- The middle layer of a glued board that holds four supply terminals on the bowed rear end of a transformer coil.
- Datum: the axis of the bow and the coil's lower edge. An insulating sheet lies behind, with its outer face at a 128.4 mm radius. A slotted sheet 1.6 mm thick lies in front. The coil is 84 mm high.
- Each terminal has an upright brass leg, 10.5 mm wide, 2.3 mm thick and 40 mm long, with its back on the rear sheet and its top 71.4 mm up. The legs stand at 4.75 and 14.25 degrees each side of the middle.
- A sleeved lead, up to 2.6 mm thick, comes up from below to each leg's lower end and is soldered there, with the board already on the coil.
- Loads on a terminal: 100 N down, and the twist of tightening an M4 screw.
- Surface path between terminals: 8 mm at least.
- Class 105; varnished and baked.
- 5,000 a year.

This layer has to locate four brass legs and keep them apart. It is 2.4 mm pressboard, 0.1 mm thicker than the legs, so the sheets on both sides close flat over them. A steel-rule die cuts it flat, 84 mm high, and it is then rolled to the bow over 38 degrees.

Each leg has a pocket with 0.1 mm of play all round. The sheets behind and in front take the twist of the screw. The pocket's lower end takes the push: beside the lead channel 10.5 - 4.4 = 6.1 mm of the leg's width bears, so 100 / (6.1 x 2.3) = 7 MPa.

At least 10.6 mm of board is left between pockets, which keeps the 8 mm surface path. About 5 mm remains outside the outer two.

From each pocket a 4.4 mm channel runs down and out through the lower edge. The lead can be laid in, soldered and inspected from outside. A 2.6 mm lead stands slightly proud of the pad, so the front sheet needs the same channel.

The part in CadQuery (millimetres):

```python
"""Primary pad.

Z = 0 is halfway up the coil, 42 mm above its lower edge. The axis of the bow stands at X = 0, Y = -50.
"""

import cadquery as cq

TONGUE = 57.15
HEIGHT = 152.4
LEG = TONGUE / 2
CORE_H = 5 * LEG
WINDOW_H = 3 * LEG
MID_Z = HEIGHT - CORE_H / 2
COIL_H, BOW_CENTRE = 84, 50
PAPER = 0.15
TUBE_WALL = 1.5
BARRIER_T = 0.5
ENAMEL = 0.12
BORE = 102
TUBE = BORE + TUBE_WALL


def wound(inner, count, gauge):
    """The outer radius of a winding on a contour."""
    layer = AWG[gauge] + ENAMEL
    return inner + count * layer + (count - 1) * PAPER


AWG = {15: 1.45, 14: 1.63, 10: 2.59}
INNER_PRIMARY = wound(TUBE, 4, 15)
SECONDARY = wound(INNER_PRIMARY + BARRIER_T, 3, 10)
OUTER_PRIMARY = wound(SECONDARY + BARRIER_T, 4, 14)
COVER = OUTER_PRIMARY + BARRIER_T
LINER_T = 0.5
COIL_Z = MID_Z - WINDOW_H / 2 + LINER_T + COIL_H / 2  # it sits on the lower yoke
LUG_W = 10.5
LUG_LEG = 40
LUG_Z = 110
LUG_STEP = 9.5
FORK_L = 8
FORK_Z = LUG_Z - LUG_LEG
BACKING_T = 0.8
PAD_R, PAD_T = COVER + BACKING_T, 2.4
BOARD_ARC = 38
LUG_PLAY = 0.1
CHANNEL_W = 4.4  # the leads lie in channels through pad and strip
LEAD_LIFT = 5
TERMINALS = {"H1": -1.5, "H3": -0.5, "H2": 0.5, "H4": 1.5}


def fan(body, angle):
    """Turn a body about the centre of the coil's bow."""
    return body.rotate((0, -BOW_CENTRE, 0), (0, -BOW_CENTRE, 1), angle)


# A lug's opening with its lead's channel
lead_z = COIL_Z - COIL_H / 2 - LEAD_LIFT
channel_top = FORK_Z + FORK_L
cutout = (
    cq.Workplane("XZ", origin=(0, PAD_R - BOW_CENTRE, -COIL_Z))
    .moveTo(0, (lead_z + channel_top) / 2)
    .rect(CHANNEL_W, channel_top - lead_z)
    .extrude(2 * PAD_T, both=True)
    .moveTo(0, LUG_Z - LUG_LEG / 2)
    .rect(LUG_W + 2 * LUG_PLAY, LUG_LEG + 2 * LUG_PLAY)
    .extrude(2 * PAD_T, both=True)
)

sheet = (
    cq.Workplane("YZ", origin=(0, -BOW_CENTRE, 0))
    .moveTo(PAD_R + PAD_T / 2, 0)
    .rect(PAD_T, COIL_H)
    .revolve(BOARD_ARC, (0, 0, 0), (0, 1, 0))
)
sheet = fan(sheet, -BOARD_ARC / 2)
for steps in TERMINALS.values():
    sheet = sheet.cut(fan(cutout, -steps * LUG_STEP))

result = sheet
```
